This part rides on the sheet round a router's cutter, holds it down and leads the chips to extraction. Datum: the tool axis at the sheet's surface, with the foot hanging at its lowest. y is forward.

1. Two 8 mm rods with springs above carry it at x ±52, y 8. They end in M5 threads, and steel sleeves 10 × 8 long take the clamping. The rods need some play to find their guides.
2. The springs press with 20 to 45 N in all.
3. It rises 27, where the spindle's 40 mm nose at height 51 stops it.
4. The collet nut is 19 across and ends at height 29. Spanners must reach it.
5. Chips leave upward through a fixed 47 mm opening at y 78, between heights 68 and 74. The passage must stay joined throughout the stroke.
6. It must slide up over a sheet edge 8 high.
7. Enough air must enter to carry the chips.

200 a year.

Cup, ramp and curved duct in one piece would need a costly mould with slides. At 200 a year it is printed in PA12 powder, which is tough and slides well on sheet.

The cup is 24 high. That lets it rise 27 before it meets the nose, and leaves 5 under the collet nut for the spanners. Its 24 mm neck passes the nut.

The sole is 44 across, with a 30 mm eye for the cutter. Round it a 20° ramp runs out to 88 across, and (88 − 44) / 2 × tan 20° = 8, the edge to be climbed. The floor is 3 thick over sole and ramp, level with the duct, so chips meet no step.

The duct's underside rises as the ramp does, to (distance from the tool axis − 22) × tan 20° everywhere beyond the sole, with the floor's upper face 3 above it. So the foot climbs from the side too. If the underside rose only toward the front, the duct's square flanks at x ±22 would hang below the ramp, at y 22 by (√(22² + 22²) − 22) × tan 20° = 3.3, and catch a sheet's corner or a slanting edge.

The duct ends in a riser 44 across and 78 high, which stays inside the opening at every height. Five slots at the back let air in.

The ears are 8 thick, to suit the sleeves, with 11 mm holes that give the rods 1 mm of play.

The model, in OpenSCAD:

```openscad
// Pressure foot. A low cup round the cutter that holds the sheet down; air comes in at its back, and the duct leads the chips away.

$fn = 96;

PRESS_TRAVEL = 27;
NOSE_END = -113;
CUTTER_TIP = -164;
CHIP_PORT_Y = 78;
FOOT_ROD_X = 52;
FOOT_ROD_Y = 8;
CUP_D = 62;
CUP_WALL = 3;
CUP_EYE = 30;
CUP_NECK = 24;
CUP_HEIGHT = NOSE_END - PRESS_TRAVEL - CUTTER_TIP;  // it ends under the collet nut, so that both spanners go on
SOLE_D = 44;
RAMP_D = 88;
RAMP_ANGLE = 20;  // the ramp climbs an edge of 8
RISER_D = 44;
RISER_TOP = 78;
DUCT_KNEE = 30;
// let in the air that carries the chips
AIR_SLOT = [9, 7];
AIR_SLOT_R = 2;
AIR_SLOT_Z = 15.5;
AIR_SLOTS = 5;
AIR_SLOT_ARC = 100;
EAR_Z = 15;
EAR_T = 8;
EAR_WIDTH = 20;
EAR_SLEEVE_D = 10;
EAR_PLAY = 1;
BOTH = [-1, 1];
eps = 0.01;

r = CUP_D / 2;
slope = tan(RAMP_ANGLE);
roof = CUP_HEIGHT - CUP_WALL;
inside = r - CUP_WALL;
rim = (RAMP_D - SOLE_D) / 2 * slope;

// Both sections are flat below; the ramp is cut once the duct is on, so the floor is one wall thick over sole and ramp, level with the duct's
cup = [
    [0, 0], [RAMP_D / 2, 0], [RAMP_D / 2, rim + 2.5],
    [r, rim + 2.5], [r, CUP_HEIGHT], [0, CUP_HEIGHT]
];
room = [
    [0, -eps], [CUP_EYE / 2, -eps], [CUP_EYE / 2, CUP_WALL],
    [inside, CUP_WALL], [inside, roof], [CUP_NECK / 2, roof],
    [CUP_NECK / 2, CUP_HEIGHT + eps], [0, CUP_HEIGHT + eps]
];

// A cup of this section and the chip duct, less this wall: both rise along one ramp round the tool axis, and the duct ends in the riser.
module cup_and_duct(section, wall, over = 0) {
    duct_r = RISER_D / 2 - wall;
    far = CHIP_PORT_Y + RISER_D;
    under_ramp = [
        [SOLE_D / 2, wall],
        [far, wall + (far - SOLE_D / 2) * slope],
        [far, -RISER_D]
    ];
    side_view = [
        [0, wall], [far, wall],
        [far, CUP_HEIGHT - wall + (far - DUCT_KNEE) * slope],
        [DUCT_KNEE, CUP_HEIGHT - wall],
        [0, CUP_HEIGHT - wall]
    ];
    difference() {
        union() {
            intersection() {
                linear_extrude(RISER_TOP)
                    hull() {
                        translate([0, CHIP_PORT_Y]) circle(duct_r);
                        translate([-duct_r, 0]) square([2 * duct_r, 1]);
                    }
                rotate([90, 0, 90])
                    linear_extrude(2 * RISER_D, center = true)
                        polygon(side_view);
            }
            translate([0, CHIP_PORT_Y, 0])
                cylinder(r = duct_r, h = RISER_TOP + over);
            rotate_extrude() polygon(section);
        }
        // round the tool axis, so that the duct's flanks don't hang below the ramp
        rotate_extrude($fn = 192) polygon(under_ramp);
    }
}

module ears() {
    translate([0, FOOT_ROD_Y, EAR_Z])
        linear_extrude(EAR_T)
            hull()
                for (side = BOTH)
                    translate([side * FOOT_ROD_X, 0]) circle(d = EAR_WIDTH);
}

module air_slot() {
    translate([r / 2, 0, AIR_SLOT_Z])
        rotate([90, 0, 90])
            linear_extrude(r)
                offset(r = AIR_SLOT_R)
                    square([AIR_SLOT[0] - 2 * AIR_SLOT_R, AIR_SLOT[1] - 2 * AIR_SLOT_R], center = true);
}

difference() {
    union() {
        cup_and_duct(cup, 0);
        ears();
    }
    cup_and_duct(room, CUP_WALL, eps);
    for (k = [0 : AIR_SLOTS - 1])
        rotate([0, 0, -90 - AIR_SLOT_ARC / 2 + k * AIR_SLOT_ARC / (AIR_SLOTS - 1)])
            air_slot();
    for (side = BOTH)
        translate([side * FOOT_ROD_X, FOOT_ROD_Y, EAR_Z - eps])
            cylinder(d = EAR_SLEEVE_D + EAR_PLAY, h = EAR_T + 2 * eps);
}
```
